- Two arm clamps stand between a quadcopter's frame plates. This part joins them on one side, so that they can't lean and the plates work together.
- Datum: the aircraft's centre, and the lower plate's top face. The upper plate is 73 mm above it.
- The clamps are 6 mm thick, with their middles at 143 and 200 mm. Their sides are flush.
- M3 threads in the sides: at 143 mm, 36 and 63 mm high; at 200 mm, 42 and 63 mm high.
- The arm's axis is 20 mm high at the first clamp and 26 mm at the second. Each clamp widens below a line 11 mm above that axis.
- Load: a 15 N m arm moment, shared by two such parts; at most about 100 N of shear each.
- 160 a year; dry, 0 to 40 °C.

The load is pure shear in one plane, which flat sheet carries well. I cut the part from 1.2 mm 7075.

It is 65 mm long and overlaps each clamp by its full thickness plus 1 mm. The top edge stops 0.2 mm under the upper plate, so it can't hold that plate off the clamps. The lower edge follows the arm's 6° rise, 11.5 mm above its axis, and so clears the place where the clamps widen.

Four 3.4 mm holes take the screws, two to a clamp and well apart in height, so each clamp is held against leaning.

A 34 × 18 mm slot in the middle removes about a fifth of the sheet. Beside it, 31 mm of length remains: 100/(31 × 1.2) = 2.7 MPa. Stress is no concern here, and the slot leaves about 10 mm of sheet above and below. Corners have a 2 mm radius.

The part in CadQuery (millimetres):

```python
"""Root cheek. Shear web, screwed to the sides of both clamps; x is the distance from the centre, y the height over the lower plate."""

import math
import cadquery as cq

M3_CLEAR = 3.4
LOWER_Z, LOWER_T = 515, 2
UPPER_Z = 590
BAY_Z = LOWER_Z + LOWER_T
BAY_H = UPPER_Z - BAY_Z
SLOT_PLAY = 0.2
ARM_Z = 522
DIHEDRAL = 6
INNER_R, OUTER_R = 143, 200
CLAMP_T = 6
CHEEK_T, CHEEK_FOOT, CHEEK_LOW, CHEEK_HIGH = 1.2, 11.5, 16, 10  # its edge and lower screws over the arm's axis, its upper screws under the plate


def arm_height(r):
    """Height of an arm's axis over the lower plate."""
    return ARM_Z + r * math.tan(math.radians(DIHEDRAL)) - BAY_Z


def cheek_screws(r):
    """Their heights over the arm's axis."""
    return CHEEK_LOW, BAY_H - arm_height(r) - CHEEK_HIGH


near, far, top = INNER_R - CLAMP_T / 2 - 1, OUTER_R + CLAMP_T / 2 + 1, BAY_H - SLOT_PLAY
cheek = (
    cq.Workplane("XY")
    .polyline([(near, arm_height(near) + CHEEK_FOOT), (far, arm_height(far) + CHEEK_FOOT), (far, top), (near, top)])
    .close()
    .extrude(CHEEK_T)
    .edges("|Z")
    .fillet(2)
    .faces(">Z")
    .workplane(origin=(0, 0, 0))
    .pushPoints([((near + far) / 2, (arm_height((near + far) / 2) + CHEEK_FOOT + top) / 2)])
    .slot2D(34, 18)
    .cutThruAll()
    .pushPoints([(r, arm_height(r) + y) for r in (INNER_R, OUTER_R) for y in cheek_screws(r)])
    .hole(M3_CLEAR)
)

result = cheek
```
